This piece goes between a survey tribrach and a laser scanner on a rail trolley. After every removal the scanner must come back to the same height and heading.

**Below:** the tribrach has a 34 mm socket, 22 mm deep, in a flat face 72 mm across. An M6 clamp screw with a 90° cone point enters from the +x side, 15 mm below that face. A 5 mm hole in the face, at x = -24 mm, is there for a key.

**Above:** the scanner's foot is flat, 84 mm across, with a central 3/8-16 thread 12 mm deep and a 5 mm key hole at x = +25 mm. The screw is 22.2 mm long under a 14.3 mm head, and must be put in from below.

Up to 150 N rests on it, leaning by as much as 4.6° on canted track. It gets wet and is handled often. One per trolley, 30 trolleys a year.

Nearly everything here is round about one axis, so it is turned from 6061-T6 bar and anodised against wet hands.

A 33.96 mm spigot, 20 mm long, enters the socket without reaching its floor, so the shoulder always seats. The clamp screw's seat is a 90° countersink, set 0.3 mm higher than the screw. The cone bears on its lower flank and draws the mount down, which gives the same height each time.

From a 60 mm shoulder the body flares to 84 mm, to support the scanner's foot almost to its edge. It is 35 mm high.

The scanner's screw goes up a 22 mm bore, wide enough for its 14.3 mm head, and clamps against a 12 mm web. That leaves 22.2 - 12 = 10.2 mm in a 12 mm thread, so it cannot bottom.

Reamed 5 mm holes, 8 mm deep, at x = +25 on top and x = -24 underneath, take key pins. The lower one fixes the heading in the tribrach. The upper one can't do so alone: the 9.525 mm screw has 0.24 mm of play each way in its 10 mm hole, so a scanner that has been unscrewed can come back turned by as much as 2 x 0.24 / 25, from one end of the play to the other, which is 1.1°. The scanner therefore stays screwed to the mount, and both come off together at the clamp screw. If it is ever unscrewed, its heading must be calibrated again.

The part in build123d (millimetres):

```python
"""Scanner mount. Its spigot is clamped in the tribrach; the scanner's 3/8-16 screw comes up through it."""

from build123d import *

TRIBRACH_H = 50
MOUNT_D, MOUNT_H, MOUNT_SPIGOT, MOUNT_BORE, MOUNT_WEB, MOUNT_HOLE = 84, 35, (34, 20), 22, 12, 10  # DIN 18719 spigot; 3/8-16 screw
MOUNT_PIN = (25, 0)
MOUNT_KEY = (-24, 0)
KEY_PIN = (5, 8)
TRIBRACH_CLAMP_Z, MOUNT_SEAT, MOUNT_LOCK, MOUNT_DRAW = 35, 8, 3, 0.3  # the clamp screw's cone enters a seat that lies a little higher, and draws the mount down
DOWN = (Align.CENTER, Align.CENTER, Align.MAX)
CUT = Mode.SUBTRACT


def holes(plane, spots, d, depth):
    """Plain holes that go down into a plane."""
    with Locations(plane), Locations(*spots):
        Cylinder(d / 2, depth, align=DOWN, mode=CUT)


def level(z):
    return Plane.XY.offset(z)


def under(z):
    """A face that looks down; its x is the piece's and its y is turned round."""
    return Plane((0, 0, z), x_dir=(1, 0, 0), z_dir=(0, 0, -1))


def section(*points):
    """Half the section of a round piece, from (diameter, z) corners."""
    with BuildSketch(Plane.XZ) as half:
        Polygon(*[(d / 2, z) for d, z in points], align=None)
    return half.sketch


MOUNT_SIDE = Plane((MOUNT_SPIGOT[0] / 2, 0, TRIBRACH_CLAMP_Z + MOUNT_DRAW - TRIBRACH_H), x_dir=(0, 1, 0), z_dir=(1, 0, 0))

(spigot, long), top = (MOUNT_SPIGOT[0] - 0.04, MOUNT_SPIGOT[1]), MOUNT_H
with BuildPart() as mount:
    revolve(section((MOUNT_BORE, -long), (spigot - 2, -long), (spigot, 1 - long), (spigot, 0), (MOUNT_D - 24, 0), (MOUNT_D, top - 12), (MOUNT_D, top - 1), (MOUNT_D - 2, top),
                    (MOUNT_HOLE, top), (MOUNT_HOLE, top - MOUNT_WEB), (MOUNT_BORE, top - MOUNT_WEB)), Axis.Z)
    holes(level(top), [MOUNT_PIN], *KEY_PIN)
    holes(under(0), [MOUNT_KEY], *KEY_PIN)
    with Locations(MOUNT_SIDE):
        CounterSinkHole(MOUNT_LOCK / 2, MOUNT_SEAT / 2, spigot / 2, counter_sink_angle=90)

result = mount.part
```
